- The moving conductor of one breaker pole: 100 A continuous, 10 kA in a fault.
- Datum: the axis of the crossbar that swings it; x toward the contact, z to the front, contacts just touching; mm.
- Crossbar: slot 3.4 wide; 3 mm pivot pin at (11.5, 3); a ledge at z -1, ahead of x 13, on which the arm rests when open.
- Contact spring: 5 outside, at x 0, standing on z -8.5; needs 10 of length and pushes to the front.
- Contact tip: 6 long, 4 wide, seated at x 34, z 0, facing back. Force there: up to 11 N.
- Two copper ropes, 4.6 in diameter, arrive from behind and join at x -5.5.
- In one pole of three, a rubber bumper stops the front edge at x 26.5 after 23° of opening.
- The arm swings through a wall slot 5.6 wide.
- Make 300,000 a year, all alike.

This arm is a conductor first and a lever second. I blank it from 3 mm ETP copper, standing on edge, which fits the 3.4 mm slot and needs no bend. Silver plating follows.

The shank is 8 mm high: 3 x 8 = 24 mm², or 4.2 A/mm². The pivot hole of 3.1 mm sits at mid-height and leaves 4.9 x 3 = 14.7 mm², or 6.8 A/mm², over a very short length. The contact force stresses it little there: 11 N x 22.5 mm / 30 mm³ = 8 MPa.

Behind the pivot the underside steps up from z -1 to z 1.5. Without the step the spring would have 7.5 mm instead of the 10 mm it needs. The tail ends at x -7, just past the joint of the copper ropes.

The back edge is straight ahead of the pin, to lie on the ledge, and the front edge is straight where the bumper meets it. Beyond that the nose tapers, which takes mass off the fastest end.

The model, in OpenSCAD:

```openscad
// Contact arm.

$fn = 96;

FLOOR = 3;
PIN_PLAY = 0.1;
STRAP_T = 2.5;
STRAP_R = 2;
CONTACT_X = 29.5;
RUNNER_Z = FLOOR + 2 * (STRAP_T + STRAP_R);
FIXED_TIP = [5, 7, 1.5];
MOVING_TIP = [6, 4, 2];
BAR = [-4.5, 15];
ARM_PIN = [11.5, 3];
ARM_T = 3;
ARM_Z = [-1, 7];
ARM_TAIL = -7;
TAIL_Z = 1.5;
TIP_LEAD = 0.5;  // the tips meet this much early, as the play of pins and seats shortens the overtravel
REACH = CONTACT_X - BAR.x;
SEAT_Z = RUNNER_Z + FIXED_TIP[2] + MOVING_TIP[2] - BAR.y - TIP_LEAD;
PIN_D = 3;
// Corners: x, z, radius
ARM_OUTLINE = [
    [ARM_TAIL, TAIL_Z, 1.5], [4.5, TAIL_Z, 1.5], [8, ARM_Z[0], 1.5],
    [25, ARM_Z[0], 6], [29, SEAT_Z, 6], [REACH + 3.3, SEAT_Z, 0.6],
    [REACH + 3.3, 4.5, 1.5], [29, ARM_Z[1], 6], [ARM_TAIL, ARM_Z[1], 1.5]
];
ARM_HOLES = [[ARM_PIN, PIN_D + PIN_PLAY]];

function unit(v) = v / norm(v);
function xy(c) = [c.x, c.y];

// Points of the arc that rounds corner p between its neighbours a and b
function corner_arc(a, p, b, r) =
    let (
        u = unit(a - p),
        v = unit(b - p),
        half = acos(u * v) / 2,
        centre = p + unit(u + v) * r / sin(half),
        from = p + u * r / tan(half) - centre,
        start = atan2(from.y, from.x),
        sweep = -sign(cross(u, v)) * (180 - 2 * half),
        steps = max(2, ceil($fn * abs(sweep) / 360))
    )
    [for (i = [0 : steps])
        centre + r * [cos(start + sweep * i / steps), sin(start + sweep * i / steps)]];

module rounded(corners) {
    n = len(corners);
    polygon([
        for (i = [0 : n - 1])
            each corner_arc(xy(corners[(i + n - 1) % n]), xy(corners[i]),
                            xy(corners[(i + 1) % n]), corners[i][2])
    ]);
}

// Extrudes an outline with its holes (place, diameter) to both sides of the XZ plane.
module plate(corners, thickness, holes = []) {
    rotate([90, 0, 0])
        linear_extrude(height = thickness, center = true)
            difference() {
                rounded(corners);
                for (hole = holes)
                    translate(hole[0])
                        circle(d = hole[1]);
            }
}

plate(ARM_OUTLINE, ARM_T, ARM_HOLES);
```
